A palm-sized toy cat has a hard core under its fur. This part closes the core from above. 50,000 a year; indoor use.

Datum: centre of the joint plane, y to the rear, z up.
- Lower half: rim 76 x 66 mm with 26 mm corners at z = 0. Four posts at (±19.5, ±24.5) end at z = 0 and take 2 x 6 mm thread-forming screws, driven from above.
- Speaker, 28 x 5 mm, faces the rear on z = 0 with its rim at y = 23.9. Microphone boot, 8.4 mm square, lies on z = 0 from y = -31.7 to -27.5. Both are held between the halves and need sound openings.
- Two 24 x 15 mm touch foils: one level at z = 33, one tilted 45° to the rear, 34.6 mm from the datum. Each has a 4 mm tab that goes inside, where its lead needs strain relief.
- Electronics and wires inside rise to z = 18.
- Pull of 90 N downward on the lower half at y = -15.

The shell must close the core, hold speaker and microphone, carry the foils and still be cheap, so it is an ABS moulding with a straight pull. Walls are 1.5 mm with 1° draft.

Every opening on the joint is a notch in the rim: five 2 mm grille slots and a 1.5 mm microphone port. None needs a slide. Half a baffle and half the rests for speaker and boot hang from the roof; the lower half has the rest. The baffle runs on past the rear screw bosses into the side walls, to x = ±30 at the joint. If it ended at the bosses, x = ±19.5, a gap of 2.2 mm would stay open between each boss and the outer wall: sound from the speaker's back would get round to its front and weaken the low notes. The lower half's designer is asked to run that half's baffle, 1 mm thick at y = 24.5, to x = ±30 too, or the sound still gets round below the joint.

A lip reaches 1.4 mm down outside the lower rim, with 0.1 mm play, and locates the halves.

The screws sit at the bottom of wells cored from outside, on floors 1.5 mm thick. The front pair takes most of the pull: 90 x 39.5/49 / 2 = 36 N each, or 36 / 7.2 mm² = 5 MPa under a head.

The roof is flat at the crown and cut flat at 45° behind, so the foils lie without creases. Slots of 1.2 x 5 mm let their tabs in, and two pegs beside each hold the glued lead.

CAD program (CadQuery, mm):

```python
"""Upper shell."""

import math
import cadquery as cq

BODY_Z = 43  # the body's centre, and the joint of the core
CORE_W, CORE_D, CORE_H, CORE_CORNER = 76, 66, 66, 26
CROWN_R, WALL, RIB = 24.5, 1.5, 1
DRAFT, RIB_DRAFT = 1, 0.6
LIP_H, LIP_T, LIP_PLAY = 1.4, 1.1, 0.1
CROWN_Z = BODY_Z + CORE_H / 2
NAPE = 34.6  # flat for the rear touch pad, from the core's centre at 45 degrees
PAD_SIZE = (24, 15)
TAB_SIZE = (4, 7)
TAB_Y = -4
TAB_BEND = 0.3
TAB_HOLE_Z = -5
CLEAT_X = 6  # the lead is glued between two pegs
CLEAR_D = 2.3
SHELL_SCREWS = [(x, y) for x in (-19.5, 19.5) for y in (-24.5, 24.5)]
WELL_D, WELL_FLOOR = 4.6, 1.5
SPEAKER_D = 28  # outside diameter
SPEAKER_RIM = 2  # width of the gasket on the rim
BAFFLE_Y = SHELL_SCREWS[-1][1]
SPEAKER_Y, SPEAKER_RESTS = BAFFLE_Y - RIB / 2 - 0.15, 9
GRILLE_SLOTS, GRILLE_PITCH, GRILLE_SLOT = 5, 4.4, (2, 16)
SOUND_PORT = 1.5
BOOT_D = 8.4
BOOT_L = 4.2
BOOT_SQUEEZE = 0.2
BOOT_Y = -CORE_D / 2 + WALL - BOOT_SQUEEZE


def post(at, d, tip, root):
    """A round boss or core pin along z, d across at its tip and drafted toward its root."""
    x, y = at
    height = abs(root - tip)
    root_r = d / 2 + height * math.tan(math.radians(DRAFT))
    return cq.Workplane(obj=cq.Solid.makeCone(d / 2, root_r, height, cq.Vector(x, y, tip), cq.Vector(0, 0, root - tip)))


def rib(x, y, tip, root):
    """A wall or pad along z between two values of x and y at its tip, drafted toward its root."""
    height = abs(root - tip)
    grow = height * math.tan(math.radians(RIB_DRAFT))
    foot = cq.Plane((sum(x) / 2, sum(y) / 2, root), (1, 0, 0), (0, 0, tip - root))
    return (
        cq.Workplane(foot)
        .rect(abs(x[1] - x[0]) + 2 * grow, abs(y[1] - y[0]) + 2 * grow)
        .extrude(height, taper=RIB_DRAFT)
    )


def span(middle, size):
    return middle - size / 2, middle + size / 2


def nape_place(inset=0):
    return (
        cq.Location((0, 0, BODY_Z))
        * cq.Location((0, 0, 0), (1, 0, 0), -45)
        * cq.Location((0, 0, NAPE - inset))
    )


def core_outline(inset):
    """The core's outline at its joint, so far inside it."""
    outline = cq.Sketch().rect(CORE_W - 2 * inset, CORE_D - 2 * inset).vertices().fillet(CORE_CORNER - inset)
    return cq.Workplane("XY", origin=(0, 0, BODY_Z)).placeSketch(outline)


def core_form(inset=0):
    """The upper half of the core, solid, so far under its outside."""
    form = (
        core_outline(inset)
        .extrude(CORE_H / 2 - inset, taper=DRAFT)
        .faces(">Z").edges().fillet(CROWN_R - inset)
    )
    beyond_nape = cq.Workplane(cq.Plane(nape_place(inset))).rect(3 * CORE_W, 3 * CORE_W).extrude(CORE_H)
    return form.cut(beyond_nape)


def rim_slab(inset, height):
    """The core's outline at its joint, so far inside it, up or down from there."""
    return core_outline(inset).extrude(height)


def sound_slots():
    """The speaker's grille and the microphone's port: notches in the rim of the shell."""
    width, height = GRILLE_SLOT
    root = BODY_Z - 2
    slots = [
        rib(span((k - GRILLE_SLOTS // 2) * GRILLE_PITCH, width), span(CORE_D / 2 - 1, 5), BODY_Z + height / 2, root)
        for k in range(GRILLE_SLOTS)
    ]
    port_y = (-CORE_D / 2 - LIP_T - 0.2, -CORE_D / 2 + WALL + 0.2)
    return slots + [rib(span(0, SOUND_PORT), port_y, BODY_Z + SOUND_PORT / 2, root)]


def sound_seats():
    """Baffle, channels and rests that hold the speaker and the microphone's boot between the shells."""
    root = CROWN_Z
    baffle = rib(span(0, CORE_W), span(BAFFLE_Y, RIB), BODY_Z, root)  # from side wall to side wall; its ends are trimmed within them
    opening = (
        cq.Workplane("XZ", origin=(0, BAFFLE_Y, BODY_Z))
        .circle(SPEAKER_D / 2 - SPEAKER_RIM)
        .extrude(2, both=True)
    )
    seats = [baffle.cut(opening)]
    boot, boot_back = BOOT_D / 2 - BOOT_SQUEEZE, BOOT_Y + BOOT_L - BOOT_SQUEEZE
    for side in (-1, 1):
        for radius, front in ((SPEAKER_D / 2 + 0.15, BAFFLE_Y), (SPEAKER_D / 2 - 1.5, SPEAKER_Y - 1.6)):  # a rest, then a step behind the rim
            top = BODY_Z + math.sqrt(radius ** 2 - (SPEAKER_RESTS - RIB / 2) ** 2)
            seats.append(rib(span(side * SPEAKER_RESTS, RIB), (front, SPEAKER_Y - 2.8), top, root))
        seats.append(rib((side * boot, side * (boot + RIB)), (-CORE_D / 2, boot_back + RIB), BODY_Z, root))
        seats.append(rib((side * (boot - 1), side * (boot + RIB)), (boot_back, boot_back + RIB), BODY_Z, root))
    seats.append(rib(span(0, RIB), (-CORE_D / 2, BOOT_Y + BOOT_L - 1), BODY_Z + boot, root))
    return seats


def pad_places():
    return [cq.Location((0, 0, CROWN_Z)), nape_place()]


def on_tab(place, depth, x=PAD_SIZE[0] / 2 + TAB_BEND):
    return (place * cq.Location((x, TAB_Y, depth))).toTuple()[0]


def upper_shell_cores():
    """Cored from outside: the screw wells, and the slots for the touch pads' tabs."""
    cores = [post(at, WELL_D, BODY_Z + WELL_FLOOR, CROWN_Z) for at in SHELL_SCREWS]
    cores.append(
        cq.Workplane("XY", origin=(0, 0, BODY_Z))
        .pushPoints(SHELL_SCREWS)
        .circle(CLEAR_D / 2)
        .extrude(WELL_FLOOR)
    )
    for place in pad_places():
        x, y, z = on_tab(place, -WALL / 2)
        cores.append(rib(span(x, 1.2), span(y, TAB_SIZE[0] + 1), z - 4, CROWN_Z + 1))
    return cores


shell = (
    core_form()
    .union(rim_slab(-LIP_T, LIP_H))
    .union(rim_slab(-LIP_T, -LIP_H))  # the lip goes over the lower shell
    .cut(core_form(WALL))
    .cut(rim_slab(-LIP_PLAY, -LIP_H))
)

mid_wall = core_form(WALL / 2)
for feature in sound_seats() + [post(at, WELL_D + 2 * RIB, BODY_Z, CROWN_Z) for at in SHELL_SCREWS]:
    shell = shell.union(feature.intersect(mid_wall))

for core in sound_slots() + upper_shell_cores():
    shell = shell.cut(core)

for place in pad_places():
    cleat_x, cleat_y, cleat_z = on_tab(place, TAB_HOLE_Z, CLEAT_X)
    for y in span(cleat_y, 3):
        shell = shell.union(post((cleat_x, y), 1.8, cleat_z - 1.5, CROWN_Z).intersect(mid_wall))

result = shell
```
